The front of a small toy robot needs a face that reads at two metres without paint or stickers; 100,000 are needed a year. It plugs onto a flat case front 30.4 mm wide and 39.5 mm high. This is a 3.4 mm strip on each side, with the case open between them. Two sockets there take 3 mm pegs. They are 29.2 mm apart, 22 mm above the case's underside and 5 mm deep. Round them the case bulges to a width of 34.2 mm, and each is open toward the middle, so that a peg can move inward. On its outer side each socket has a ridge 0.3 mm high, from 1 to 3 mm deep, which can hold a peg. A tilting tray above the face comes down to 34.6 mm above the underside. A child presses the face on by hand. It carries no load but must not drop off when the toy is shaken or knocked.

Without paint, the face has to work by shadow. Two domed eyes, pierced by 3.5 mm pupils, stand in ring grooves, and the mouth is a raised frame with six bars. The pupils are real holes, so they look dark unless light comes through the open case.

The plate is 35 x 27 mm, which covers the width of the case front and stays below the tray. It is a hollow ABS moulding, 3 mm deep at the rim with a 1.4 mm front. The thin front saves plastic and also lets the plate bend.

The fastening uses that. The two 3 mm pegs have notches on their outer sides. As they go in, the ridges push them together and the plate bows; then the notches drop over the ridges. Each peg stands on a 4 mm shoulder level with the rim, so the face seats flat. The pegs end 0.3 mm short of the sockets' floors. Two slides form the notches.

The part in CadQuery (millimetres):

```python
"""Face plate."""

import cadquery as cq

DRAFT = 0.7
WALL, RIM, RIB = 1.4, 1.2, 1.0
EDGE_R, LEAD = 0.4, 0.3  # broken edges and lead-in chamfers
END_PLAY = 0.2
SLIP = 0.05
BARB = 0.3
BARB_RAMP = 0.8
RIVET_R, RIVET_H = 0.8, 0.55
PEG_D = 3
PEG_X = 14.6
PEG_Z = 22
PEG_DEPTH = 5
PEG_CATCH = 3  # how deep in its socket a peg is caught
HEAD_W, HEAD_H, HEAD_T, HEAD_R, HEAD_Z = 35, 27, 3, 1.7, 1.2
DOT_INSET = 1.7
EYE_X, EYE_Z, EYE_D, EYE_GROOVE, EYE_GROOVE_DEPTH = 9.25, 20.1, 12, 0.8, 0.35
DOME_D, DOME_H, PUPIL_D = 8.4, 1.6, 3.5
DOME_HOLLOW = 6.4
MOUTH_LOW, MOUTH_TOP, MOUTH_LOW_W, MOUTH_TOP_W = 3, 11.5, 22.4, 33.4
MOUTH_R, MOUTH_RIM, MOUTH_H = 1.3, 1.1, 0.9
BARS, BAR_STEP, BAR_W, BAR_H = 6, 3.5, 0.9, 0.8


def drafted_block(width, height, radius, thickness):
    """A rounded plate on Z = 0, centred on the face, that narrows upward."""
    outline = cq.Sketch().rect(width, height).vertices().fillet(radius)
    return (
        cq.Workplane("XY", origin=(0, HEAD_H / 2, 0))
        .placeSketch(outline)
        .extrude(thickness, taper=DRAFT)
    )


def peg_catch(way, play=0):
    """A ramped ridge on the outer side of a peg's socket that runs along Z, or with play the notch in the peg that it falls into."""
    crest, foot, back = way * (PEG_D / 2 - BARB), way * PEG_D / 2, PEG_CATCH + play
    corners = [(foot, RIB - BARB_RAMP), (crest, RIB - play), (crest, back), (foot, back + BARB)]
    return cq.Workplane("XZ").polyline(corners).close().extrude(PEG_D / 2, both=True)


def mouth_outline():
    corners = [
        (-MOUTH_LOW_W / 2, MOUTH_LOW),
        (MOUTH_LOW_W / 2, MOUTH_LOW),
        (MOUTH_TOP_W / 2, MOUTH_TOP),
        (-MOUTH_TOP_W / 2, MOUTH_TOP),
    ]
    return cq.Workplane("XY", origin=(0, 0, HEAD_T)).polyline(corners).close()


def make_face_plate():
    """Drawn with its rim on Z = 0 and its front toward +Z. Y runs up from its lower edge, which lies HEAD_Z above the case's underside."""
    face = drafted_block(HEAD_W, HEAD_H, HEAD_R, HEAD_T).faces(">Z").edges().fillet(EDGE_R)
    pocket = (
        drafted_block(HEAD_W - 2 * RIM, HEAD_H - 2 * RIM, HEAD_R - RIB, HEAD_T - WALL)
        .faces(">Z")
        .edges()
        .fillet(EDGE_R)
    )
    face = face.cut(pocket)

    # Pierced domed eyes in ring grooves
    groove = (
        cq.Workplane("XY")
        .circle(EYE_D / 2)
        .circle(EYE_D / 2 - EYE_GROOVE)
        .extrude(-EYE_GROOVE_DEPTH)
    )
    dome = (
        cq.Workplane("XZ")
        .moveTo(DOME_D / 2, 0)
        .radiusArc((PUPIL_D / 2 + LEAD, DOME_H), -DOME_D / 2)
        .lineTo(0, DOME_H)
        .lineTo(0, 0)
        .close()
        .revolve(360, (0, 0, 0), (0, 1, 0))
    )
    hollow = (
        cq.Workplane("XZ")
        .polyline([
            (0, -WALL),
            (DOME_HOLLOW / 2, -WALL),
            (PUPIL_D / 2, DOME_H - RIM),
            (PUPIL_D / 2, DOME_H),
            (0, DOME_H),
        ])
        .close()
        .revolve(360, (0, 0, 0), (0, 1, 0))
    )
    for way in (-1, 1):
        eye = (way * EYE_X, EYE_Z, HEAD_T)
        face = face.cut(groove.translate(eye)).union(dome.translate(eye)).cut(hollow.translate(eye))
    face = face.faces(">Z").edges(cq.selectors.RadiusNthSelector(0)).fillet(END_PLAY)

    # Mouth: a raised frame with bars
    opening = (
        mouth_outline()
        .offset2D(-MOUTH_RIM)
        .extrude(MOUTH_H)
        .edges("|Z")
        .fillet(MOUTH_R - MOUTH_RIM)
    )
    frame = (
        mouth_outline()
        .extrude(MOUTH_H)
        .edges("|Z")
        .fillet(MOUTH_R)
        .cut(opening)
        .faces(">Z")
        .edges()
        .fillet(EDGE_R)
    )
    bars = (
        cq.Workplane("XY", origin=(0, (MOUTH_LOW + MOUTH_TOP) / 2, HEAD_T))
        .rarray(BAR_STEP, 1, BARS, 1)
        .box(BAR_W, MOUTH_TOP - MOUTH_LOW - MOUTH_RIM, BAR_H, centered=(True, True, False))
        .edges("|Y and >Z")
        .fillet(LEAD)
    )
    rivets = (
        cq.Workplane("XY", origin=(0, HEAD_H / 2, HEAD_T + RIVET_H - RIVET_R))
        .rarray(HEAD_W - 2 * DOT_INSET, HEAD_H - 2 * DOT_INSET, 2, 2)
        .sphere(RIVET_R)
    )
    face = face.union(frame).union(bars).union(rivets)

    # Notched pegs on shoulders: the plate bows to let them past the ridges in the case's sockets
    shoulder = cq.Workplane("XY").circle((PEG_D + RIB) / 2).extrude(HEAD_T - WALL)
    spigot = (
        cq.Workplane("XY")
        .circle(PEG_D / 2)
        .extrude(LEAD - PEG_DEPTH)
        .faces("<Z")
        .edges()
        .chamfer(LEAD)
    )
    for way in (-1, 1):
        notch = peg_catch(way, SLIP).rotate((0, 0, 0), (1, 0, 0), 180)
        place = (way * PEG_X, PEG_Z - HEAD_Z, 0)
        face = face.union(shoulder.translate(place)).union(spigot.cut(notch).translate(place))
    return face


result = make_face_plate()
```
